- Keeps the operator's fingers from the blades of a hand-operated corner notcher, while 1.6 mm sheet slides in below it. The target is no opening above 6 mm on the operator's side.
- Datum: the notch's apex at table height.
- Blades: two cutting faces run back from the apex at 45° to each side. Raised, they fill heights from 4.5 to 36 mm; they move down 19.1 mm.
- Blade carrier: 242 mm wide, its back 128 mm behind the apex, its front 0.5 mm behind the cutting faces, its top 53 mm high when raised. It moves with the blades.
- Fixing: the machine head's foot has upright sides 156 mm apart, each with two M6 threads 151 and 204 mm behind the apex, 21 mm high.
- For blade changes it must come off forward, past a fixed cover 152 mm wide whose underside is 58 mm high.
- It takes knocks from sheets, but no cutting force.
- Indoor workshop, oil and dust; 1,000 a year.

The guard has to follow a vee of blades, pass round the carrier behind them and reach the head's foot. One strip of mild steel does all of it, laser cut and bent seven times. All bends share one 3.5 mm inside radius, so one tool makes them and no press tool is needed.

The strip is 3.42 mm thick and 36 mm high. It hangs 4 mm above the table: enough for the sheet. The play of the 6.4 mm screw holes is 0.2 mm up or down, and the screws stand 53 mm apart, so the guard can tip a little. At the guard's tip, 13 mm in front of the notch's apex and so 164 mm ahead of the front screws, that makes 0.2 + 164 × 0.4 / 53 = 1.4 mm, and the gap lies between 2.6 and 5.4 mm: the sheet still passes, and the opening stays below 6 mm. Its top is at 40 mm, so it covers the raised blades up to their full 36 mm.

Its inner face runs 7.5 mm in front of the cutting faces. This leaves 8 mm open above the strip, between guard and carrier, and more at the apex. The 6 mm target is missed there, which calls for a finger probe and a warning.

The rear tabs lie outside the foot, 156 mm apart, and so pass the 152 mm cover. With the ram down, the guard is tipped up at the back and drawn off forward.

The model, in CadQuery:

```python
"""Guard. Its tabs stand wider than the cover: with the ram down it tips up at the back and draws off over the blade carrier.

The origin lies at the notch's apex, but level with the guard's lower edge, 4 mm above the table.
TABLE_Z and the heights in GUARD_SCREWS count from the machine's sole.
"""

import cadquery as cq

GUARD_HOLE = 6.4
TABLE_Z = 106
BODY_HALF = 78
GUARD_T, GUARD_R, GUARD_H, GUARD_GAP = 3.42, 3.5, 36, 4
GUARD_TIP, GUARD_HALF, GUARD_BACK, GUARD_TAB = -13, 129, 133, BODY_HALF + GUARD_T / 2
GUARD_LINE = [(0, GUARD_TIP), (GUARD_HALF, GUARD_HALF + GUARD_TIP), (GUARD_HALF, GUARD_BACK), (GUARD_TAB, GUARD_BACK), (GUARD_TAB, 214)]
GUARD_SCREWS = [(151, 127), (204, 127)]

points = [(-x, y) for x, y in GUARD_LINE[:0:-1]] + GUARD_LINE
line = cq.Wire.makePolygon([cq.Vector(x, y, 0) for x, y in points]).fillet(GUARD_R + GUARD_T / 2)

guard = (
    cq.Workplane("XZ", origin=(*points[0], 0))
    .rect(GUARD_T, GUARD_H, centered=(True, False))
    .sweep(line)
)
holes = (
    cq.Workplane("YZ")
    .pushPoints([(y, z - TABLE_Z - GUARD_GAP) for y, z in GUARD_SCREWS])
    .circle(GUARD_HOLE / 2)
    .extrude(GUARD_HALF, both=True)
)

result = guard.cut(holes)
```
